- Guides the left side (looking uphill) of a conveyor's height carriage on its upright.
- Datum: x from the upright's middle toward the low end, z from the tilt pivot's height.
- Fills the 15 mm between a 5 mm carriage plate and the upright, linings included. Plate screws: M6 at x ±15, z -20 and -100.
- Toward the upright: two linings, 20 x 80 x 2 mm, at x ±15, z -185 to -105; two glides, 40 x 16 mm with 3 mm roots, at z -28 and -214.
- A gas spring lifts a 7 mm pin at z 1 with 560 N, 29 mm inside the upright's face.
- The height lever's 16 mm nut at (-48, -141) pushes the plate outward with 3 kN. M8 clamp screws pass at x 0, z -135 and -175.
- 10.5 mm screw heads stand on the plate at x 17.5, z -193.5 and -230.5.
- A stop meets the pad at z -238.
- 300 a year.

The 15 mm gap less 2 mm of lining leaves a pad 13 mm thick. I mill it from 6061, since it has pockets on one face and only 300 are needed.

That thickness also holds the lift pin. The spring acts 37.5 mm from the pad's middle, so 560 N gives 21 N m. In a bore 7 mm wide and 13 deep the edge pressure is 6 x 21,000 / (7 x 13²) + 560 / (7 x 13) = 113 MPa, under half of yield.

An ear reaches out to x -66 behind the height lever, where the 5 mm plate alone would flex. The lever pulls 23 mm beyond the lining's edge: 69 N m on a 70 x 13 mm section, or 35 MPa.

Below z -185 the pad narrows to 22 mm and passes the screw heads with 1.25 mm to spare. This tail carries the lower glide, 186 mm from the upper one, and meets the stop. The outline's inside corners have 8.5 mm radii for the cutter.

The model, in CadQuery:

```python
"""Slide pad near. Carries a glide at each end and the linings between them; its ear backs the tilt plate where the height lever pulls."""

import cadquery as cq

HALF = 200  # middle to the outer face of a rail
CORNER_R = 8.5
POST_Y = 220  # middle to the inner face of an upright and a foot
EYE_D = 18
LIFT_PIN_D = 7
TILT_T = 5
TILT_BOTTOM = -238
TILT_BACK = -68
CLAMP_Z = (-135, -175)
HEIGHT_LOCK = (-48, -141)
PAD_W, PAD_Z, PAD_SCREWS = 50, (-185, 10), [(x, z) for x in (-15, 15) for z in (-100, -20)]
PAD_EAR = (TILT_BACK + 2, -115)
LINING_T = 2
PAD_T = POST_Y - HALF - TILT_T - LINING_T
LIFT_AT = (0, PAD_Z[1] - EYE_D / 2)  # the pin that a gas spring pushes up
LIFT_PIN_SEAT = LIFT_PIN_D - 0.02
PAD_TAIL_W = 22
GLIDES = [(0, -28), (0, -214)]
GLIDE_L = 40
GLIDE_W = 16
GLIDE_SEAT = 3
NUT_BUSH_D = 16
SIDES = (-1, 1)  # along x: toward the high end, toward the low end


def corners(body, *spots):
    """The edges through the pad's thickness at these spots in x and z."""
    edges = body.edges("|Y")
    return body.newObject(
        [edges.edges(cq.selectors.NearestToPointSelector((x, -PAD_T / 2, z))).val() for x, z in spots]
    )


DRAW_SCREWS = [(0, z) for z in CLAMP_Z]

pad = (
    cq.Workplane("XZ")
    .polyline(
        [
            (-PAD_W / 2, PAD_Z[1]),
            (PAD_W / 2, PAD_Z[1]),
            (PAD_W / 2, PAD_Z[0]),
            (PAD_TAIL_W / 2, PAD_Z[0]),
            (PAD_TAIL_W / 2, TILT_BOTTOM),
            (-PAD_TAIL_W / 2, TILT_BOTTOM),
            (-PAD_TAIL_W / 2, PAD_Z[0]),
            (PAD_EAR[0], PAD_Z[0]),
            PAD_EAR,
            (-PAD_W / 2, PAD_EAR[1]),
        ]
    )
    .close()
    .extrude(PAD_T)
)

roots = [(s * PAD_TAIL_W / 2, PAD_Z[0]) for s in SIDES]
pad = corners(pad, PAD_EAR, (PAD_EAR[0], PAD_Z[0]), (-PAD_W / 2, PAD_EAR[1]), *roots).fillet(CORNER_R)
pad = corners(pad, *[(s * PAD_TAIL_W / 2, TILT_BOTTOM) for s in SIDES]).fillet(5)

pad = (
    pad.copyWorkplane(cq.Workplane("XZ"))
    .pushPoints(DRAW_SCREWS)
    .circle(9 / 2)
    .pushPoints([HEIGHT_LOCK])
    .circle((NUT_BUSH_D + 1) / 2)
    .pushPoints(PAD_SCREWS)
    .circle(6 / 2)  # M6
    .pushPoints([LIFT_AT])
    .circle(LIFT_PIN_SEAT / 2)
    .cutBlind(PAD_T)
)

pad = (
    pad.copyWorkplane(cq.Workplane("XZ").workplane(offset=PAD_T))
    .pushPoints(GLIDES)
    .slot2D(GLIDE_L, GLIDE_W, 90)
    .cutBlind(-GLIDE_SEAT)
)

result = pad
```
